A hydraulic cylinder pushes with 59 kN on a 30 mm pin at the root of a welded arm, and each side of the arm needs a support for that pin. Measured outward from the cylinder's mid-plane, its eye ends at 17.5 mm, a 12 mm rib lies at 24 to 36 mm, a 10 mm side plate at 62 to 72 mm, and the pin's retaining disc, 44 mm across, sits at 78.7 mm. The rib ends 33 mm from the pin's axis. The pin does not turn in this support, and both sides must line up after the arm is welded. Sixty pieces a year.

If only the side plate held the pin, 29.5 kN would act 58 mm away from it and bend the 30 mm pin at about 650 MPa. The support must therefore come right up to the cylinder's eye.

It is a ring 60 mm long, from 18.5 mm out to 78.5 mm. That leaves 1 mm beside the eye and 0.2 mm under the disc. It passes through rib and side plate and is welded to both.

The outside is 53.7 mm, a loose fit in 54 mm holes, and the rib keeps 6 mm of steel round it. S355 bar welds well to the plates. The bore is turned with 0.5 mm of stock and finished to 30 mm after welding, in line with its partner. All edges have 1 mm chamfers.

The model, in CadQuery:

```python
"""Boss 30x60, drawn with its bore as finished after welding.

Its inner end lies on z = 0, which is 18.5 mm from the cylinder's mid-plane, and z runs outward.
"""

import cadquery as cq

WELD_GAP = 0.3  # on the diameter of a boss or bar in its cut hole
BOSS_D = {25: 44, 28: 44, 30: 54, 34: 54, 35: 60, 40: 70, 44: 70}  # by bore

bore = 30
length = 60

result = (
    cq.Workplane("XY")
    .circle((BOSS_D[bore] - WELD_GAP) / 2)
    .circle(bore / 2)
    .extrude(length)
    .edges("%CIRCLE")
    .chamfer(1)
)
```
